- Job: carries the axle, motor and position sensor of a panning camera head, and stops the head at its ends of travel.
- Datum: pan axis and the part's underside, x toward the wall.
- Housing: bore 49.5 mm. Four bosses below at radius 21, at 56, 131, 229 and 304 degrees, for ST2.2 screws. A 1.3 mm key reaches in to radius 22.9 at 260 degrees.
- Axle: 6 mm tenon on the pan axis, riveted from below. The motor lies flat across this spot.
- Motor: 9 mm boss at x = -14.4, M3 screws at x = -6.4, y = ±17.5. It gives off about 1 W.
- Sensor board below: M3 screws at x = 14.3, y = ±10. Its live area, 9 x 12 mm about x = 14.3, must not touch metal, and its switch stands 5 mm up.
- Turning hub: rim radius 21.9. Lugs reach radius 24.2, from 4.4 to 10.6 up, and must meet a stop 6 mm wide at 80 degrees with 2 N m, from a hand on the camera.
- Bending at the axle up to 1.32 N m. Outdoor housing, 30,000 a year.

A flat part with many holes and one upright suits a progressive die. Galvanised steel, 2 mm thick, spreads the motor's heat and gives each M3 screw four turns of thread.

The axle's hole and the motor's 9.1 mm pilot hole are punched at one station, so their 14.4 mm spacing, which is the gears' centre distance, does not depend on assembly. The axle's hole is countersunk below to 7.8 mm, so the rivet ends inside the face on which the motor lies.

The stop is a tab bent up from the rim, with a relief slot on each side. Its inner face stands at radius 22.4, 0.5 mm outside the hub's rim, and it rises to 8.5 mm, overlapping the lugs by 4.1. The lugs push along its 6 mm width, its stiff direction.

A 9 x 12 mm window clears the sensor's live area and lets the switch through. A 2 mm notch opposite the tab takes the housing's key.

The part in build123d (millimetres):

```python
"""Deck. Carries post, motor and sensor board, and spreads the motor's heat."""

import math
from build123d import *

SMALL_CLEAR = 2.4
BOSS_R, BOSS_ANGLES = 21, (56, 131, 229, 304)  # four bosses carry the deck
MODULE = 0.6
PINION_TEETH, RING_TEETH = 16, 64
PINION_X = -MODULE * (RING_TEETH - PINION_TEETH) / 2
CAN_OFFSET = 8
EAR_PITCH = 35
EAR_HOLES = [(CAN_OFFSET, side * EAR_PITCH / 2) for side in (-1, 1)]
DECK_R, DECK_T, DECK_BEND, DECK_FLAT = 24.6, 2, 1.6, 24.2  # two flats are left where it hung on the strip
DECK_TAP, MOTOR_PILOT = 3, 9.1  # M3; the motor's boss sets the centre distance
STOP_ANGLE, STOP_FACE, STOP_W, STOP_TOP = 80, 24.4, 6, 8.5  # a tab that the hub's lugs meet
RELIEF_W, RELIEF_PAST = 2.2, 0.5  # beside the tab
NOTCH_R, KEY_NOTCH = 22.4, 2  # opposite the tab, for the cup's key
TENON_D = 6
RIVET_D = 7.8
VANE_R = 14.3
SENSOR_SCREWS = [(0, -10), (0, 10)]
WINDOW_W, WINDOW_L = 9, 12  # all the board's copper lies within it
BOTTOM = (Align.CENTER, Align.CENTER, Align.MIN)


def polar(radius, angle):
    return radius * math.cos(math.radians(angle)), radius * math.sin(math.radians(angle))


def rounded(corners, plane=Plane.XY):
    """A polygon of (x, y, corner radius)."""
    with BuildSketch(plane) as outline:
        with BuildLine():
            Polyline(*[corner[:2] for corner in corners], close=True)
        make_face()
        for x, y, radius in corners:
            if radius:
                fillet(outline.vertices().sort_by_distance((x, y, 0))[0], radius)
    return outline.sketch


def bend(plane, length, radius, thickness):
    """The quarter round of a sheet's bend, about the plane's origin, below it and toward its +x."""
    with BuildPart() as arc:
        with BuildSketch(plane):
            Circle(radius + thickness)
            Circle(radius, mode=Mode.SUBTRACT)
            Rectangle(radius + thickness, radius + thickness, align=(Align.MIN, Align.MAX), mode=Mode.INTERSECT)
        extrude(amount=length)
    return arc.part


DECK_HOLES = [(PINION_X, 0, MOTOR_PILOT)] + [(*polar(BOSS_R, angle), SMALL_CLEAR) for angle in BOSS_ANGLES]
DECK_THREADS = [(PINION_X + x, y) for x, y in EAR_HOLES] + [(VANE_R + x, y) for x, y in SENSOR_SCREWS]
STOP_ROOT = STOP_FACE - DECK_T - DECK_BEND  # where the tab's bend begins

knee, sink = DECK_BEND + DECK_T, (RIVET_D - TENON_D) / 2
tab = Plane.XY.rotated((0, 0, STOP_ANGLE - 90))
with BuildPart() as deck:
    with BuildSketch(tab):
        Circle(DECK_R)
        Rectangle(2 * DECK_FLAT, 3 * DECK_R, mode=Mode.INTERSECT)
        with Locations((0, STOP_ROOT)):
            Rectangle(STOP_W + RELIEF_W, DECK_R, align=(Align.CENTER, Align.MIN), mode=Mode.SUBTRACT)
        with Locations((0, STOP_ROOT - RELIEF_PAST + DECK_R / 2)):
            with GridLocations(STOP_W + RELIEF_W, 0, 2, 1):
                SlotOverall(DECK_R, RELIEF_W, rotation=90, mode=Mode.SUBTRACT)
        with Locations((0, -NOTCH_R - DECK_R / 2)):
            RectangleRounded(KEY_NOTCH, DECK_R, 0.5, mode=Mode.SUBTRACT)
    extrude(amount=DECK_T)
    with Locations(tab):
        add(bend(Plane((-STOP_W / 2, STOP_ROOT, knee), x_dir=(0, 1, 0), z_dir=(1, 0, 0)), STOP_W, DECK_BEND, DECK_T))
    upright = rounded([(-STOP_W / 2, knee, 0), (STOP_W / 2, knee, 0), (STOP_W / 2, STOP_TOP, 1), (-STOP_W / 2, STOP_TOP, 1)], Plane.XZ.offset(-STOP_FACE))
    extrude(tab * upright, amount=DECK_T, dir=-tab.y_dir)
    with BuildSketch():
        for x, y, d in [(0, 0, TENON_D), *DECK_HOLES, *[(x, y, DECK_TAP) for x, y in DECK_THREADS]]:
            with Locations((x, y)):
                Circle(d / 2)
        with Locations((VANE_R, 0)):
            RectangleRounded(WINDOW_W, WINDOW_L, 1)
    extrude(amount=DECK_T, mode=Mode.SUBTRACT)
    Cone(RIVET_D / 2, TENON_D / 2, sink, align=BOTTOM, mode=Mode.SUBTRACT)

result = deck.part
```
